A folding drone arm is unlocked by lifting a button on top of its hinge by 3 mm. The piece I need from you joins that button to a return spring inside the hollow hinge sleeve. Datum: mid-height of the hinge, z up.

- Sleeve, from below: 5.5 mm bore from z −10.35 to −5.5, 4.8 mm bore up to z 7, then a 3.4 mm hole to the top at 9.55. The step at −5.5 is to end the lift.
- Spring: 4.6 mm outside, 3.4 mm inside. It bears on the sleeve at z 7 and is 15.5 mm long when locked. It pushes down with 7 N locked and 11 N lifted.
- Button: a 3.3 mm hole, closed at z 12.5; an M2 screw comes down through it to z 8.5.

A hard tug may reach 40 N. Assembly is from below, and the piece must be held still while the screw is tightened. 800 a year.

This is a headed rod, turned and tapped in one chucking from 7075. The shank is 3.2 mm, which runs free in the sleeve's 3.4 mm hole and inside the spring.

The head is 5.3 mm across and 1.5 mm thick, from z −10 to −8.5. Its upper face carries the spring and, after exactly 3 mm, meets the sleeve's step. That contact is a ring of only 4 mm², but 40 N on it is 10 MPa. The head stays 0.35 mm inside the sleeve's end.

The top at z 12.5 seats in the button. An M2 thread, 5.5 mm deep, takes 4 mm of screw. Around it 4.9 mm² of metal remains, so 40 N gives 8 MPa. A slot in the head, 1 mm wide and 0.6 mm deep, lets a screwdriver hold the rod from below. It is tumbled and left bare.

The model, in CadQuery:

```python
"""Lock rod."""

import cadquery as cq

ROD_D = 3.2
ROD_HEAD = (5.3, 1.5)
ROD_Z = (-10, 12.5)
SPRING_Z = ROD_Z[0] + ROD_HEAD[1]


def make_lock_rod():
    low, top = ROD_Z
    slot = cq.Workplane("XY", origin=(0, 0, low)).box(ROD_HEAD[0] + 1, 1, 0.6, centered=(True, True, False))
    return (
        cq.Workplane("XY", origin=(0, 0, low))
        .circle(ROD_HEAD[0] / 2)
        .extrude(ROD_HEAD[1])
        .faces(">Z")
        .workplane()
        .circle(ROD_D / 2)
        .extrude(top - SPRING_Z)
        .faces(">Z")
        .edges()
        .chamfer(0.2)
        .faces(">Z")
        .workplane()
        .hole(2, 5.5)
        .cut(slot)
    )


result = make_lock_rod()
```
